A gearmotor drives the first roller of a pallet conveyor through an 08B chain. Design the sprocket on the motor's side; 200 a year.

Distances run outward along the motor's shaft, from its collar.
- Shaft: 14 mm in diameter, ending at 30 mm. Its key is 5 mm wide, stands 2 mm proud and runs from 2.5 to 27.5 mm.
- Chain: its middle runs at 38.4 mm. The roller's sprocket has 17 teeth and must turn at the motor's speed.
- Support: a fixed 20 mm stub faces the shaft from the far side. It carries a 6204 bearing, 47 x 14 mm, centred in the chain's plane.
- Peak torque is 64 N m and peak chain pull 1,850 N. The gearhead must not carry the pull.
- A sheet floor lies 42 mm below the shaft's axis.

The chain runs beyond the shaft's end, so the sprocket is a bell with a hub behind it. The bell holds the bearing exactly under the teeth, with both middles 7 mm from its open face. The pull then goes straight into the stub, and the hub passes on torque alone.

Equal speed means 17 teeth. Their root diameter is 60.5 mm, which leaves room for a 54.9 mm bell round the 47 mm bearing. The chain on them reaches about 40.5 mm below the axis and clears the floor.

The 32 mm hub has a 14.02 mm bore with a broached keyway. At the peak the key's flank sees 64,000/7/(2 x 25) = 183 MPa, which suits C45. The teeth, milled on the turned blank, are induction hardened against wear. Bore and bearing seat are ground in one holding, because shaft and stub must share one axis. A set screw hole over the key lets the sprocket be fixed lengthwise.

CAD program (FreeCAD, mm):

```python
"""Drive sprocket. z runs from the bell's open face toward the motor; the shaft's collar is at z = 45.4."""

import math
import FreeCAD as App
import Part
from FreeCAD import Vector

LANE_Y = 538  # from the conveyor's middle to the inner face of either side beam
TEETH, TOOTH_W, SPROCKET_D, TOOTH_BEVEL = 17, 7.2, 74, 1
ROOT_D, SEAT_R, SEAT_ANGLE, FLANK_R = 60.5, 4.37, 125, 25  # ISO 606 tooth gap, midway between its least and its greatest form
HALF_TOOTH = 180 / TEETH
ROLLER_SEAT = 55
BEARING_D = 47
BEARING_W = 14
BEARING_RELIEF = 41
ROLLER_END = LANE_Y - 4
HEAD_D = ROLLER_SEAT - 0.1
RINGS = (4, 26)
HEAD_SEAT = BEARING_D - 0.012
CHAIN_Y = [ring + TOOTH_W / 2 - ROLLER_END for ring in RINGS]
DRIVE_Y = -461
DRIVE_SHAFT = 14
DRIVE_COLLAR = 5
DRIVE_KEY = 5
KEYWAY_TOP = 9.3
HUB_D, HUB_L, SET_SCREW_Z = 32, DRIVE_Y - CHAIN_Y[1] + BEARING_W / 2 - DRIVE_COLLAR, 33
SPROCKET_BORE, SPROCKET_RING, BELL_L, BELL_DEPTH = DRIVE_SHAFT + 0.02, (BEARING_W - TOOTH_W) / 2, 22, BEARING_W + 2
UP = Vector(0, 0, 1)
REAR = Vector(1, 0, 0)


def turn(point, angle):
    """The point turned about z."""
    return App.Rotation(UP, angle).multVec(point)


def gap_centres():
    """Of the tooth gap on +y: the centre of its seat, the centre of its flank on the +x side, and the way from the one to the other."""
    seat, way = Vector(0, ROOT_D / 2 + SEAT_R, 0), turn(Vector(0, -1, 0), SEAT_ANGLE / 2)
    return seat, seat + way * (SEAT_R + FLANK_R), way


def arc_middle(centre, radius, start, end):
    """The middle of the short arc from start to end."""
    way = (start + end) * 0.5 - centre
    return centre + way * (radius / way.Length)


def tooth_gaps():
    """A sprocket's outline, with a seat on +y: each flank runs on from its seat without a corner."""
    (seat, flank, way), tip = gap_centres(), SPROCKET_D / 2
    lean = math.degrees(math.acos((flank.Length ** 2 + tip ** 2 - FLANK_R ** 2) / (2 * flank.Length * tip)))
    low, high = seat + way * SEAT_R, turn(flank * (tip / flank.Length), lean)
    far_low, far_high = Vector(-low.x, low.y, 0), Vector(-high.x, high.y, 0)
    following = turn(high, 2 * HALF_TOOTH)
    side = arc_middle(flank, FLANK_R, high, low)
    far_side = Vector(-side.x, side.y, 0)
    land = arc_middle(Vector(0, 0, 0), tip, far_high, following)
    gap = [
        (high, side, low),
        (low, Vector(0, ROOT_D / 2, 0), far_low),
        (far_low, far_side, far_high),
        (far_high, land, following),
    ]
    edges = []
    for k in range(TEETH):
        for arc in gap:
            edges.append(Part.Arc(*[turn(point, 2 * HALF_TOOTH * k) for point in arc]).toShape())
    return Part.Face(Part.Wire(edges))


def tooth_ring(z):
    """The turned section of one row of teeth, up its first face and down its second."""
    tip = SPROCKET_D / 2
    return [(tip - TOOTH_BEVEL, z), (tip, z + TOOTH_BEVEL), (tip, z + TOOTH_W - TOOTH_BEVEL), (tip - TOOTH_BEVEL, z + TOOTH_W)]


def make_drive_sprocket():
    bore, hub, bell, seat, relief = SPROCKET_BORE / 2, HUB_D / 2, HEAD_D / 2, HEAD_SEAT / 2, BEARING_RELIEF / 2
    row = [(bell, SPROCKET_RING), *tooth_ring(SPROCKET_RING), (bell, SPROCKET_RING + TOOTH_W)]
    inside = [(bore + 0.5, HUB_L), (bore, HUB_L - 0.5), (bore, BELL_DEPTH), (relief, BELL_DEPTH), (relief, BEARING_W), (seat, BEARING_W), (seat, 0.5), (seat + 0.5, 0)]
    section = [(bell, 0), *row, (bell, BELL_L - 1), (bell - 1, BELL_L), (hub, BELL_L), (hub, HUB_L - 1), (hub - 1, HUB_L), *inside]
    points = [Vector(r, 0, z) for r, z in section]
    sprocket = Part.Face(Part.makePolygon(points + points[:1])).revolve(Vector(0, 0, 0), UP, 360)
    sprocket = sprocket.common(tooth_gaps().extrude(UP * HUB_L))
    keyway = Part.makeBox(KEYWAY_TOP, DRIVE_KEY, HUB_L, Vector(0, -DRIVE_KEY / 2, 0))
    sprocket = sprocket.cut(keyway)
    set_screw = Part.makeCylinder(5 / 2, hub - bore)
    set_screw.Placement = App.Placement(Vector(bore, 0, SET_SCREW_Z), App.Rotation(Vector(0, 1, 0), UP, REAR, "ZXY"))
    return sprocket.cut(set_screw)


result = make_drive_sprocket()
Part.show(result)
```
